Two of these carry a clear electronics case on the front of an upright panel, one under each end; at ten machines a year that makes 20. Take the panel's face and the underside of the case as datums. The case is 47 mm deep and 220 mm wide, with side walls 3 mm thick, and is lowered from above before it is fixed to the panel. Until then it must not slide off forward. Once it is down, the six motors of the pump units reach 6 mm up through its floor, whose openings let it slide 2.4 mm forward. The panel is 6 mm thick and has 3.4 mm holes at 11 and 25 mm below the case, 110 mm to each side of the middle. Pump units fill the space out to 105 mm from the middle, and the panel ends at 122.5 mm. The case weighs 0.4 kg and has a rocker switch on top, so allow 20 N down on one bracket. The room is dry, and the parts are in plain view.

The load is small, so a flat plate on edge is enough. I laser-cut it from clear 6 mm acrylic to match the panel, and tap two M3 holes in its back edge.

The plate is a triangle, 50 mm deep at the panel. With 20 N at the front of the case, 47 mm out, the moment is 940 N mm. If the upper screw takes it alone, 39 mm above the lower corner, it pulls with 24 N. The holes are drilled 13 mm deep and tapped for 11, so M3 x 16 screws through the panel have over 9 mm of thread.

The shelf is 52 mm long, 5 mm more than the case is deep, and ends in a lip 10 mm high. Once the case is down, the motors in its floor stop it short of the lip. The lip is for the moment before, when the case may still stand on the motors, 6 mm up: if it slides forward then, its side walls meet the upper 4 mm of the lip. Centred 110 mm from the middle, the plate spans 107 to 113 mm: it lies under the side wall and clears the pump units by 2 mm.

The model, in build123d:

```python
"""Case bracket."""

from build123d import *

PANEL_T = 6
GUSSET_TIP = 2
BRACKET_REACH = 62
BRACKET_DROP = 50
BRACKET_LIP = 10
BRACKET_SCREWS = (11, 25)  # below the shelf
EDGE_TAP, EDGE_DRILL = 11, 13  # M3 in the edge of a panel
TAP_DRILL = {2: 1.6, 3: 2.5, 8: 6.8}
CUT = Mode.SUBTRACT


def half_section(*points):
    """A profile of (radius, height) points, to be revolved about Z."""
    with BuildSketch(Plane.XZ) as sketch:
        Polygon(*points, align=None)
    return sketch.sketch


def tapped_hole(d, thread, depth):
    """A blind tapped hole down from the origin, with the point of its drill."""
    core = TAP_DRILL[d] / 2
    with BuildPart() as hole:
        revolve(half_section((0, 0), (d / 2, 0), (d / 2, -thread), (core, -thread), (core, -depth), (0, -depth - 0.6 * core)))
    return hole.part


with BuildPart() as bracket:
    shelf = BRACKET_REACH - BRACKET_LIP
    with BuildSketch():
        Polygon((0, 0), (0, -BRACKET_DROP), (GUSSET_TIP, -BRACKET_DROP), (BRACKET_REACH, 0), (BRACKET_REACH, BRACKET_LIP),
                (shelf, BRACKET_LIP), (shelf, 0), align=None)
    extrude(amount=PANEL_T)
    with Locations(*[Pos(0, -drop, PANEL_T / 2) * Rot(0, -90, 0) for drop in BRACKET_SCREWS]):
        add(tapped_hole(3, EDGE_TAP, EDGE_DRILL), mode=CUT)

result = bracket.part
```
